- This is the upright of a column under a machine's beam, which runs on about 1.4 m past it.
- Datum: the top of the base plate. The cap plate's underside is 1,742 mm above it.
- On one side a 140 mm square crosspiece joins, centred at 870 mm.
- On the two faces along the beam, pads 220 wide and 200 high for diagonal braces are centred at 1,226 mm.
- Loads: 10 kN down and, in end stops, either 16 kN m of tilt across the beam or 8.5 kN along it at the height of the braces.
- Fitters need a hand inside near the foot, and a way to put a lifting bar through above mid-height.
- Needed: 40 a year.

The post is bent both across the beam and along it, so a square tube suits. I take 220 x 220 x 8 in S235, which is also as wide as the brace pads: they bear on its 188 mm flat and reach out over the rounded corners. It is sawn to 1,742 mm and welded into the column.

Across the beam, 16 kN m gives about 36 MPa. Along it, 8.5 kN at 1,226 mm gives about 23 MPa at the foot.

The openings go through the two faces along the beam. An 85 x 190 mm slot, centred at 235 mm, admits a hand. It cuts the walls that work when the post bends along the beam, yet stress there is only about 29 MPa. Its round ends leave no sharp corner.

A 64 mm hole at 1,045 mm takes the lifting bar and stays 49 mm below the brace pads.

The part in build123d (millimetres):

```python
"""Post."""

from build123d import *

POST, POST_WALL, POST_L = 220, 8, 1742
LIFTING_HOLE_D, LIFTING_HOLE_Z = 64, 1045
HAND_HOLE, HAND_HOLE_Z = (85, 190), 235


def square_tube(side, wall, start, end, plane=Plane.XY):
    """Cold-formed hollow section to EN 10219, along the plane's normal."""
    with BuildPart() as part:
        with BuildSketch(plane.offset(start)):
            RectangleRounded(side, side, 2 * wall)
            RectangleRounded(side - 2 * wall, side - 2 * wall, wall, mode=Mode.SUBTRACT)
        extrude(amount=end - start)
    return part.part


with BuildPart() as post:
    add(square_tube(POST, POST_WALL, 0, POST_L))
    with BuildSketch(Plane.XZ):
        with Locations((0, LIFTING_HOLE_Z)):
            Circle(LIFTING_HOLE_D / 2)
        with Locations((0, HAND_HOLE_Z)):
            SlotOverall(HAND_HOLE[1], HAND_HOLE[0], rotation=90)
    extrude(amount=POST / 2, both=True, mode=Mode.SUBTRACT)

result = post.part
```
